An ironing board stands on two tube frames crossed in an X. This is the wider one.

Measured from the pivot along the frame, its top run lies 324 mm up and its foot bar 600 mm down. The foot bar is a 25 mm tube, 340 mm long, welded across both legs. The inner frame's outer faces are 94.5 mm either side of the middle. It joins there on 5 mm rivets, with 1 mm washers between the frames; both frames carry 0.07 mm of powder coat.

The top run slides under the panel on two guides, centred 34 mm either side of the middle, and drops into catch seats that fit a 19 mm tube. A 4 mm spring pin goes through the run 28.7 mm each side of centre, 27° off upright when the frame leans 37°, so that it swings evenly as the frame folds flat.

At worst the foot bar carries 150 N at 457 mm horizontally from the pivot. Yearly need: 100,000.

The catch seats settle the diameter at 19 mm; the wall is free. One U of S235 steel tube with a 0.9 mm wall sees 150 × 457 / 2 / 221 mm³ = 155 MPa, about two thirds of yield. The 5.4 mm rivet holes run crosswise, where bending stress is least, and leave room for the coat.

The legs' centre lines are 105.6 mm from the middle. That leaves 1.6 mm between the frames: the washer, two coats and some play.

Both top corners are bent to a 48 mm radius, 2.5 diameters, so one draw-bending tool does them without kinks. The run stays straight for 115 mm, which covers both guides. Below a knee at 320 mm the legs splay by 6° to widen the stance on the foot bar.

The lower ends are coped to the bar's 25 mm for a close weld. The 4 mm pin holes are drilled at the angle asked for, well clear of the bends.

The part in FreeCAD (millimetres):

```python
"""Outer frame."""

import FreeCAD as App
import Part
from FreeCAD import Vector
from math import cos, radians, sin, tan

HEIGHT = 780
PANEL, PAD, CLOTH = 12, 5, 0.5  # layers of the ironing board's top
UNDER = HEIGHT - CLOTH - PAD - PANEL
TUBE, BEND_R = 19, 48
LEG_WALL = 0.9
PIVOT_Z = 494
RIVET_HOLE = 5.4
OUTER_LEAN, OUTER_HALF, OUTER_KNEE, OUTER_SPLAY = 37, 105.6, 320, 6
BAR_D = 25
COPE_STOP = 5  # a tube that is coped is sawn off so far short of its partner's axis
CAP_WALL = 1.8
CAP_DEPTH = 19
CAP_DRAFT = 1
KEEPER_D = 6
RUN_DEPTH = 9.7
KEEPER_Y = 34
GUIDE_D = 4
GUIDE_PLAY = 0.3
GUIDE_LEAN = 27  # the spring pins swing evenly about the upright as the legs fold


def cosd(angle):
    return cos(radians(angle))


def sind(angle):
    return sin(radians(angle))


def tand(angle):
    return tan(radians(angle))


RUN_Z = UNDER - RUN_DEPTH
OUTER_UP = (RUN_Z - PIVOT_Z) / cosd(OUTER_LEAN)
GUIDE_Y = KEEPER_Y - (KEEPER_D + GUIDE_D) / 2 - GUIDE_PLAY
OUTER_DOWN = (PIVOT_Z - BAR_D / 2 - CAP_WALL - CAP_DEPTH * tand(CAP_DRAFT)) / cosd(OUTER_LEAN)

# ends of the tube, and where the bends at the knees begin and end
END_Z = COPE_STOP - OUTER_DOWN
END_Y = OUTER_HALF + (-END_Z - OUTER_KNEE) * tand(OUTER_SPLAY)
SETBACK = BEND_R * tand(OUTER_SPLAY / 2)
KNEE_Y = OUTER_HALF + SETBACK * sind(OUTER_SPLAY)
KNEE_LOW = -OUTER_KNEE - SETBACK * cosd(OUTER_SPLAY)
KNEE_HIGH = -OUTER_KNEE + SETBACK

# points along one leg, from its foot to the top run, with the middle of each bend
knee_mid_y = OUTER_HALF + BEND_R * (1 - cosd(OUTER_SPLAY / 2))
knee_mid_z = KNEE_HIGH - BEND_R * sind(OUTER_SPLAY / 2)
corner = BEND_R * (1 - cosd(45))
left = [
    Vector(0, -END_Y, END_Z),
    Vector(0, -KNEE_Y, KNEE_LOW),
    Vector(0, -knee_mid_y, knee_mid_z),
    Vector(0, -OUTER_HALF, KNEE_HIGH),
    Vector(0, -OUTER_HALF, OUTER_UP - BEND_R),
    Vector(0, -OUTER_HALF + corner, OUTER_UP - corner),
    Vector(0, -OUTER_HALF + BEND_R, OUTER_UP),
]
right = [Vector(0, -p.y, p.z) for p in left]

path = Part.Wire([
    Part.LineSegment(left[0], left[1]).toShape(),
    Part.Arc(left[1], left[2], left[3]).toShape(),
    Part.LineSegment(left[3], left[4]).toShape(),
    Part.Arc(left[4], left[5], left[6]).toShape(),
    Part.LineSegment(left[6], right[6]).toShape(),
    Part.Arc(right[6], right[5], right[4]).toShape(),
    Part.LineSegment(right[4], right[3]).toShape(),
    Part.Arc(right[3], right[2], right[1]).toShape(),
    Part.LineSegment(right[1], right[0]).toShape(),
])


def sweep_circle(radius):
    normal = Vector(0, sind(OUTER_SPLAY), cosd(OUTER_SPLAY))
    profile = Part.Wire([Part.makeCircle(radius, left[0], normal)])
    return path.makePipeShell([profile], True, False)


frame = sweep_circle(TUBE / 2).cut(sweep_circle(TUBE / 2 - LEG_WALL))

rivet_holes = Part.makeCylinder(
    RIVET_HOLE / 2, 4 * OUTER_HALF, Vector(0, -2 * OUTER_HALF, 0), Vector(0, 1, 0)
)

# copes for the foot bar: hole-sawn, here drilled
copes = Part.makeCylinder(
    BAR_D / 2, 4 * OUTER_HALF, Vector(0, -2 * OUTER_HALF, -OUTER_DOWN), Vector(0, 1, 0)
)

guide_dir = App.Rotation(Vector(0, 1, 0), -OUTER_LEAN - GUIDE_LEAN).multVec(Vector(0, 0, 1))
guide_holes = [
    Part.makeCylinder(GUIDE_D / 2, 2 * TUBE, Vector(0, y, OUTER_UP) - guide_dir * TUBE, guide_dir)
    for y in (-GUIDE_Y, GUIDE_Y)
]

result = frame.cut(rivet_holes).cut(copes)
for hole in guide_holes:
    result = result.cut(hole)

Part.show(result)
```
